We need a former for a small coil in a headphone earpiece. It slides down over a steel blade, 2 × 10 mm in section, and rests on top of a magnet, which is the datum. The blade ends 6.7 mm above that and must stand proud of your part; a moving diaphragm lies 0.3 mm higher still.

A second blade with the same coil stands parallel, 11 mm away from centre to centre across the 2 mm thickness.

The coil is 1,000 ohms of 0.05 mm enamelled copper, about 0.06 mm over the enamel. At 8.76 ohm/m that takes 114 m. A 0.2 mm tape goes round it. The wire's inner end has to come out without crossing the layers, and nothing may nick the enamel. The part also insulates the winding from the steel. Order quantity is 80,000 a year.

Height and pitch are both tight. I make the bobbin 6.4 mm tall, so the blade stands 0.3 mm proud, and 10.6 mm wide, which leaves 0.4 mm to its neighbour. Lengthwise the flanges reach 19 mm.

The slot is 2.2 × 10.2 mm at the top and widens downward with its draft. With walls of 0.8 mm the core is 3.8 × 11.8 mm. Between the flanges that leaves 4.8 mm of height and 3.4 mm of depth. A winding 2.9 mm deep has a mean turn of 39 mm, so 114 m make 2,930 turns. These fill about three quarters of its section, and the tape still fits inside the flanges.

The material is PA6, injection moulded: tough in thin walls and a good insulator. Mould halves form the winding space and a slide forms the slot. The flanges thin toward their edges for release. Core corners and flange roots are rounded under the wire, and a 1 mm slot in the lower flange leads the start out.

The model, in CadQuery:

```python
"""Bobbin. The origin is at its mid-height, 3.2 mm above the magnet's top; z points up, toward the diaphragm."""

from math import radians, tan
import cadquery as cq

POLE_W = 10
POLE_T = 2
BOBBIN_L, BOBBIN_W, BOBBIN_H, BOBBIN_R, BOBBIN_WALL, BOBBIN_PLAY = 19, 10.6, 6.4, 3, 0.8, 0.2
SLOT_W, SLOT_L = POLE_T + BOBBIN_PLAY, POLE_W + BOBBIN_PLAY
CORE_W, CORE_L = SLOT_W + 2 * BOBBIN_WALL, SLOT_L + 2 * BOBBIN_WALL
START_SLOT = 1  # in the lower flange, leads the start wire out clear of the winding


def bobbin_slot(length):
    """The drafted room for the pole, from the bobbin's top down."""
    growth = 2 * length * tan(radians(0.6))
    return (
        cq.Workplane("XY", origin=(0, 0, BOBBIN_H / 2))
        .rect(SLOT_W, SLOT_L)
        .workplane(offset=-length)
        .rect(SLOT_W + growth, SLOT_L + growth)
        .loft(ruled=True)
    )


slot = bobbin_slot(BOBBIN_H)
lean = BOBBIN_W / 2 * tan(radians(0.6))  # the flanges thin toward their edges
flange = (
    cq.Workplane("XZ", origin=(0, 0, (BOBBIN_H - BOBBIN_WALL) / 2))
    .polyline([
        (0, -BOBBIN_WALL / 2),
        (BOBBIN_W / 2, lean - BOBBIN_WALL / 2),
        (BOBBIN_W / 2, BOBBIN_WALL / 2 - lean),
        (0, BOBBIN_WALL / 2),
        (-BOBBIN_W / 2, BOBBIN_WALL / 2 - lean),
        (-BOBBIN_W / 2, lean - BOBBIN_WALL / 2),
    ])
    .close()
    .extrude(BOBBIN_L / 2, both=True)
    .intersect(cq.Workplane().box(BOBBIN_W, BOBBIN_L, 2 * BOBBIN_H).edges("|Z").fillet(BOBBIN_R))
)
bobbin = (
    cq.Workplane()
    .box(CORE_W, CORE_L, BOBBIN_H - BOBBIN_WALL)
    .edges("|Z")
    .fillet(BOBBIN_WALL)
    .union(flange)
    .union(flange.mirror("XY"))
)
bobbin = (
    bobbin.edges()
    .filter(lambda e: abs(e.Center().x) < CORE_W and abs(e.Center().y) < CORE_L / 2 + 1
            and abs(abs(e.Center().z) - BOBBIN_H / 2 + BOBBIN_WALL) < lean)
    .fillet(0.3)
    .cut(slot)
)

# slot for the start wire
start_growth = BOBBIN_W * tan(radians(2))
start_slot = (
    cq.Workplane("YZ", origin=(CORE_W / 2, 0, -BOBBIN_H / 2))
    .rect(START_SLOT, BOBBIN_H / 2)
    .workplane(offset=BOBBIN_W / 2)
    .rect(START_SLOT + start_growth, BOBBIN_H / 2 + start_growth)
    .loft(ruled=True)
)

result = bobbin.cut(start_slot)
```
